Design the throat round a pool robot's pump, which also carries the turning hood above it.

Datum: pump axis, z = 0 on the motor box's roof.
- **Impeller:** blades 64 mm across, z 25 to 45, 3,000 rpm; water comes from below.
- **Box:** four posts end at z 14, at (-30, ±62) and (38, ±69), for 4.2 mm screws driven from above. Roof ribs, 2.6 mm thick at y ±15, ±46 and ±67, stand 10 high. Two posts for the pump motor's screws, 9 mm across at (0, ±37), stand 11.5 high.
- **Duct:** lies on top at z 45; screws at (-26, ±98) and (39, ±98).
- **Hood:** turns about the pump axis on a 71.2 mm bore from z 45.2.
- **Steering pinion:** 14 mm stem at (-40.8, -34.2), needs a bearing below z 45.
- **Side outlets:** necks end at y ±108. There the undersides of their floors rise from z 45 at x 10.4 to 51.3 at x 29.6; close the gap beneath.

A 12 mm finger mustn't reach the impeller from below. Water pressure is 0.05 bar. 30,000 a year.

One ABS moulding does all these jobs, because throat, hood and steering pinion must stay in line. The mould parts in the 2.5 mm plate.

The throat is 66 mm across, flared at its foot, and leaves 1.0 to 1.3 mm round the blades. Above the plate it runs on as a 70.6 mm collar. The hood turns on that with about 0.6 mm of play.

Four wells reach down to the box's posts. They are 9.4 mm wide inside, so a screwdriver passes from above. A boss under the plate makes the pinion's bearing 8.5 mm long.

Twenty fins hang round the inlet. The gaps between them are at most 9.8 mm at the inner edge. Two fins stand over the pump motor's screw posts and end 11.8 mm over the roof, 0.3 mm clear of them. Twenty fins of that length wouldn't stop a 12 mm finger: it is round, so along the roof its crown rises between two fins, and anything up to 13.7 mm passes. So the other eighteen run on down to 6 mm over the roof. There nothing over 10 mm passes unless it bends the fins, and the fins stand 1 mm clear beside the ribs.

They do bend too easily. They hang 14 mm free under the throat, about 1.5 mm thick, and 3.4 N at the tip moves a fin by the 1.1 mm that a 12 mm finger needs. A push of about 3 N gets it through between two. Before this is made, the fins must be 3 mm thick at the plate instead of 2.1 mm. Then it takes about 18 N, and 0.6 mm stays clear beside the ribs. The model below doesn't have this yet.

At each side a flange hangs 9 mm below the plate, and a wedge on top closes the corner under the outlet's rising floor.

The model, in CadQuery:

```python
"""Impeller cover, drawn in the robot's place: the pump's axis stands at x = 88, y = 0, and the motor box's roof lies at z = 134."""

from math import cos, radians, sin, tan
import cadquery as cq

WALL = 2.5
DRAFT = 0.6
SIDES = (-1, 1)
SCREW_HOLE, PILOT, BOSS_D, HEAD_ROOM = 4.5, 3.3, 8.4, 9.4        # for 4.2 thread-forming screws
MODULE = 1.5
PINION_TEETH = 17
NOZZLE_TEETH = 54
STEM_D = 14
OUTLET_Y = 108
PUMP_X = 88
STEER_ANGLE, STEER_CENTRES = 220, MODULE * (NOZZLE_TEETH + PINION_TEETH) / 2
STEER_X, STEER_Y = PUMP_X + STEER_CENTRES * cos(radians(STEER_ANGLE)), STEER_CENTRES * sin(radians(STEER_ANGLE))
THROAT_D = 66
THROAT_Z = 154
TRAY_Z = 179
BRANCH_X = (75, 118)
DUCT_END = OUTLET_Y - 1
RISER = (112.5, 144, 55)
GUARD_FINS = 20
GUARD_Z = 140                                                    # so low that a 12 mm finger must bend the fins to pass along the roof
GUARD_POST_Z = 145.8                                             # for the two fins over the pump motor's screw posts
TRAY_SCREWS, TRAY_SEAT_Z = [(58, -62), (58, 62), (126, -69), (126, 69)], 148
DUCT_SCREWS = [(x, y) for x in (62, 127) for y in (-98, 98)]


def rod(d, z0, z1, at, draft):
    """A round post or hole, d across at z0 and narrowing toward z1."""
    high = abs(z1 - z0)
    return cq.Solid.makeCone(d / 2, d / 2 - high * tan(radians(draft)), high, cq.Vector(*at, z0), cq.Vector(0, 0, z1 - z0))


def pilot(z0, z1, at, d=PILOT):
    """A cored hole for a thread-forming screw, which enters at z0."""
    return rod(d + 0.1, z0, z1, at, DRAFT)


def slab(x0, x1, y0, y1, z0, z1, draft=DRAFT):
    """A block, as given at z0 and narrowing toward z1."""
    length, width = abs(x1 - x0), abs(y1 - y0)
    by = abs(z1 - z0) * tan(radians(draft))
    return (
        cq.Workplane("XY", origin=((x0 + x1) / 2, (y0 + y1) / 2, z0))
        .rect(length, width)
        .workplane(offset=z1 - z0)
        .rect(length - 2 * by, width - 2 * by)
        .loft(ruled=True)
    )


def turned(profile):
    """A body of revolution about the pump's axis from its half section."""
    return cq.Workplane("XZ", origin=(PUMP_X, 0, 0)).polyline(profile).close().revolve(360, (0, 0, 0), (0, 1, 0))


def duct_ends(z0, z1):
    """Flanges that close the hull off round the necks of the side outlets."""
    return [slab(BRANCH_X[0] - 9, BRANCH_X[1] + 5, s * (DUCT_END - 2.6), s * DUCT_END, z0, z1) for s in SIDES]


r, low, x1 = THROAT_D / 2, TRAY_Z - WALL, BRANCH_X[1] - 0.4

side = [(RISER[1] + 3, RISER[2] + 3), (134, 78), (134, DUCT_END), (55, DUCT_END), (48, 68)]
tray_plan = [*((x, -y) for x, y in side[::-1]), *side, (40, 20), (38, -10), (26, -26), (28, -48)]
cover = cq.Workplane("XY", origin=(0, 0, low)).polyline(tray_plan).close().extrude(WALL)

cover = cover.union(turned([
    (0, THROAT_Z), (r + 2.7, THROAT_Z), (r + 3.1, low), (r + 2.3, TRAY_Z),
    (r + 2.25, TRAY_Z + 5), (r + 1.7, TRAY_Z + 5.5), (0, TRAY_Z + 5.5),
]))

for at in TRAY_SCREWS:
    cover = cover.union(cq.Workplane(obj=rod(HEAD_ROOM + 4.4, TRAY_SEAT_Z, low, at, -DRAFT)))
for at in DUCT_SCREWS:
    cover = cover.union(cq.Workplane(obj=rod(BOSS_D, low, low - 11, at, DRAFT)))
cover = cover.union(cq.Workplane(obj=rod(STEM_D + 5, low, low - 6, (STEER_X, STEER_Y), 1)))
for end in duct_ends(low, low - 9):
    cover = cover.union(end)

for k in range(GUARD_FINS):
    fin = slab(r + 2, r + 6.5, -1.05, 1.05, low, GUARD_POST_Z if k in (5, 15) else GUARD_Z)
    cover = cover.union(fin.rotate((0, 0, 0), (0, 0, 1), 360 * k / GUARD_FINS).translate((PUMP_X, 0, 0)))

gusset = (
    cq.Workplane("XZ")
    .polyline([(x1 - 24, TRAY_Z), (x1, TRAY_Z), (x1 - 0.2, TRAY_Z + 7.5)])
    .close()
    .extrude(250, both=True)
)
for end in duct_ends(TRAY_Z, TRAY_Z + 9):
    cover = cover.union(end.intersect(gusset))

cover = cover.cut(turned([
    (0, THROAT_Z), (r + 1.8, THROAT_Z), (r + 0.4, THROAT_Z + 3), (r - 0.1, TRAY_Z + 5.5), (0, TRAY_Z + 5.5),
]))

for at in TRAY_SCREWS:
    cover = cover.cut(cq.Workplane(obj=rod(HEAD_ROOM, TRAY_SEAT_Z + WALL, TRAY_Z, at, -DRAFT)))
for at in DUCT_SCREWS:
    cover = cover.cut(cq.Workplane(obj=pilot(TRAY_Z, low - 9, at)))
cover = cover.cut(cq.Workplane(obj=rod(STEM_D + 0.1, low - 6, TRAY_Z, (STEER_X, STEER_Y), -DRAFT)))

cover = cover.cut(
    cq.Workplane("XY", origin=(0, 0, TRAY_SEAT_Z))
    .pushPoints(TRAY_SCREWS)
    .circle(SCREW_HOLE / 2)
    .extrude(low - TRAY_SEAT_Z)
)

result = cover
```
